Splashes and aerosol drawn up by an electronic pipette must be caught by a porous filter, 3.5 mm across and 2.5 mm long, which this replaceable part carries in the nozzle's mouth. The nozzle's end face is 6.4 mm across, and its seat narrows from 4.5 mm there to 4.2 mm at a floor 8 mm deep; the disposable tip round it has a bore of 6.77 mm at that face, narrowing 0.07 mm per mm beyond it. Air must pass freely through the middle, and users pull the part out without tools, by its edge or with the point of a tip, 1.4 mm across and widening 0.08 mm per mm, so a few newtons should hold it; 10,000 a year go into new instruments.

The insert is a small cup with a flange, moulded in medical PP, the usual material of the tips themselves and cheap enough to throw away.

The flange is 6 mm across and 1 mm thick. It seats on the nozzle's face, gives an edge to pull, and stays 0.35 mm clear of the tip all round. The skirt is 7.5 mm long, 0.5 mm short of the floor, so the flange always seats first.

Grip has to be light. The skirt has 0.1 mm of play at the flange and 0.04 mm of press at its end, so only the last 2 mm hold.  I estimate 4 N to draw it out, still to be tested.

The filter goes in from behind against a ledge, 2.5 mm deep, in a cup 0.09 mm smaller than itself. 

The mouth narrows from 1.6 to 1.38 mm at the same taper as a tip's point, which wedges in it 2.5 mm in from the flange's front, 1 mm short of the filter. In a mouth only 0.1 mm wider the point would wedge 3.75 mm in, but it would meet the filter at 3.5 mm and push on that instead.

CAD program (FreeCAD, mm):

```python
"""Nozzle insert. Its mouth has the taper of a tip's point, which wedges in it, short of the filter, and draws it out."""

import FreeCAD as App
import Part
from FreeCAD import Vector

INSERT_SEAT, INSERT_L, INSERT_FLANGE, INSERT_PRESS = (4.5, 4.2, 8), 7.5, (6, 1), 0.04  # seat: mouth, floor, depth; only the insert's thin skirt grips, with 4 N
FILTER, FILTER_AT = (3.5, 2.5), 2.5


def turned(*profile):
    """A round piece from its (radius, height) corners."""
    points = [Vector(r, 0, z) for r, z in profile]
    face = Part.Face(Part.makePolygon(points + points[:1]))
    return face.revolve(Vector(0, 0, 0), Vector(0, 0, 1), 360)


(mouth, floor, depth), (rim, proud), cup = INSERT_SEAT, INSERT_FLANGE, FILTER[0] / 2 - 0.045
end = (mouth - (mouth - floor) * INSERT_L / depth + INSERT_PRESS) / 2

result = turned((0.8, -proud), (rim / 2 - 0.3, -proud), (rim / 2, 0.3 - proud), (rim / 2, 0), (end + 0.07, 0), (end, INSERT_L), (cup + 0.07, INSERT_L),
                (cup, FILTER_AT + FILTER[1]), (cup, FILTER_AT), (cup - 0.25, FILTER_AT), (0.69, FILTER_AT - 0.7))
Part.show(result)
```
